- Joins a suction hose to the vertical PVC pipe of an underwater vehicle, and hangs that pipe in the frame. 10 a year.
- Datum: underside of the top plate, z up.
- Pipe: 50 mm outside, 44 bore; its upper end stands at z = 51.
- Top plate: 6 mm thick, hole 59, four M6 threads at radius 37.5.
- Deck: its surface lies at z = 73, with an opening of 60.
- Foam round it leaves a bay of 92 mm.
- Hose tail: G1 1/2 male, with a flat washer that must seal above the deck.
- Loads: 1 bar of suction; 1 kg of hose weight in water.
- The pipe must draw out upward with this piece.

Pipe and socket come out together, so they may be joined for good. PVC allows a solvent-cemented joint with the pipe and does not corrode. The piece is round throughout and is turned from bar.

The body is 58 mm across, which passes both the plate's hole and the deck. From below, a seat of 50.1 mm takes 51 mm of pipe, with 3.95 mm of wall round it. Above it, 24 mm are left for the G1 1/2 thread, with 5.1 mm of wall outside the thread. The rim ends at z = 75, 2 mm over the deck, so the hose tail's washer seals there and the deck carries nothing.

A flange, 90 mm across and 10 thick, rests on the top plate and takes four M6 screws. Washers of 12 mm reach from radius 31.5 to 43.5, so they lie wholly on the flange and clear of the body. The flange still drops through the foam's 92 mm bay.

CAD program (CadQuery, mm):

```python
"""Hose socket."""

import math
import cadquery as cq

CLEAR = {2: 2.4, 3: 3.4, 4: 4.5, 5: 5.5, 6: 6.6, 8: 9, 10: 10.2}  # clearance holes
PIPE_D = 50
SOCKET_D, SOCKET_TOP = 58, 420  # the hose socket's rim, 2 over the deck, lines the deck's opening of 60
TOP_PLATE_Z, TOP_PLATE_T = 345, 6


def polar(radius, angles):
    return [(radius * math.cos(math.radians(a)), radius * math.sin(math.radians(a))) for a in angles]


def lathe_section(outside, inside):
    """The half section of a turned piece from its outside and its bore, both as (r, z) with z rising."""
    return cq.Workplane("XZ").polyline([*outside, *reversed(inside)]).close()


SOCKET_BOLTS = polar(37.5, range(45, 360, 90))


def chamfered(d, length, edge=0.5):
    """The outside of a plain round piece, as (r, z)."""
    return [(d / 2 - edge, 0), (d / 2, edge), (d / 2, length - edge), (d / 2 - edge, length)]


PIPE_Z = 11
PIPE_L = 385
PIPE_SEAT = PIPE_D + 0.1
SOCKET_L, SOCKET_SEAT, SOCKET_FLANGE_D, SOCKET_FLANGE_T = SOCKET_TOP - TOP_PLATE_Z, PIPE_Z + PIPE_L - TOP_PLATE_Z, 90, 10
HOSE_THREAD = 47.8
SOCKET_FLANGE = [(SOCKET_D / 2, TOP_PLATE_T), (SOCKET_FLANGE_D / 2, TOP_PLATE_T), (SOCKET_FLANGE_D / 2, TOP_PLATE_T + SOCKET_FLANGE_T), (SOCKET_D / 2, TOP_PLATE_T + SOCKET_FLANGE_T)]
SOCKET_OUTSIDE = [*chamfered(SOCKET_D, SOCKET_L)[:2], *SOCKET_FLANGE, *chamfered(SOCKET_D, SOCKET_L)[2:]]
SOCKET_INSIDE = [(PIPE_SEAT / 2 + 1, 0), (PIPE_SEAT / 2, 1), (PIPE_SEAT / 2, SOCKET_SEAT), (HOSE_THREAD / 2, SOCKET_SEAT), (HOSE_THREAD / 2, SOCKET_L)]

socket = lathe_section(SOCKET_OUTSIDE, SOCKET_INSIDE).revolve(360, (0, 0), (0, 1))
bolt_holes = (
    cq.Workplane("XY", origin=(0, 0, TOP_PLATE_T))
    .pushPoints(SOCKET_BOLTS)
    .circle(CLEAR[6] / 2)
    .extrude(SOCKET_FLANGE_T)
)

result = socket.cut(bolt_holes)
```
